Jacks that climb a bar of holes need 6,000 of these a year: a sprung pin that holds up to 25 kN and snaps from hole to hole as its runner rises, but never slips out under load. The holes are 16 mm high and 19 wide, in a web 8 mm thick, and the pin's tip lies level with the web's far face; measured back from there, the runner guides the pin in 15 mm bores that begin 10 mm back and end 75 mm back, and a 5 mm spring pin crosses it at 32.5 mm, pushed forward by a coil spring of 15.8 mm inside diameter. Mud and rain get in, and oil is the only care.

The load must not push the pin out, so its underside stays straight. Only the top is bevelled, over 10.5 mm. That is longer than the web is thick, so the hole's upper edge always meets the slope and wedges the pin back as the runner rises. A 2 mm land keeps the tip from being a knife edge. The bevel is crowned to a 14 mm radius, so that its ridge alone meets the hole.

At 14.8 mm the pin has 0.2 mm of play in its bores. At the web's near face the bevel leaves about 135 mm², so 25 kN gives some 185 MPa in shear. Hardened 42CrMo4 takes that and the wear on the edges.

The pin is turned to 76 mm, which carries it right through its rear guide. It is then milled, cross drilled 5 mm for a press fit, hardened, ground and zinc plated.

The part in FreeCAD (millimetres):

```python
"""Climbing pin. Along z from its tip; the bevel faces +y."""

import math

import FreeCAD as App
import Part
from FreeCAD import Vector

WEB = 8
PIN_D = 14.8
PIN_L = 76
PIN_TIP_Y = WEB / 2
PIN_CHAMFER = 0.8
BEVEL_L, BEVEL_LAND, CROWN_R = 10.5, 2, 14  # the bevel is crowned, so that only its ridge meets the top of a hole
CROSS_D = 5
CROSS_Y = -28.5

shank = Part.makeCylinder(PIN_D / 2, PIN_L - PIN_CHAMFER)
chamfer = Part.makeCone(PIN_D / 2, PIN_D / 2 - PIN_CHAMFER, PIN_CHAMFER, Vector(0, 0, PIN_L - PIN_CHAMFER))
pin = shank.fuse(chamfer)

bevel_angle = math.degrees(math.atan2(PIN_D - BEVEL_LAND, BEVEL_L))
crown = Part.makeCylinder(CROWN_R, 4 * PIN_D, Vector(0, -CROWN_R, -2 * PIN_D))
bevel = Part.makeBox(
    PIN_D + 2, CROWN_R + 4, 4 * PIN_D, Vector(-(PIN_D + 2) / 2, -(CROWN_R + 4) / 2, -2 * PIN_D)
).cut(crown)
bevel.Placement = App.Placement(
    Vector(0, BEVEL_LAND - PIN_D / 2, 0), App.Rotation(Vector(1, 0, 0), -bevel_angle)
)

cross_hole = Part.makeCylinder(
    CROSS_D / 2, 2 * PIN_D, Vector(-PIN_D, 0, PIN_TIP_Y - CROSS_Y), Vector(1, 0, 0)
)

result = pin.cut(bevel).cut(cross_hole)
Part.show(result)
```
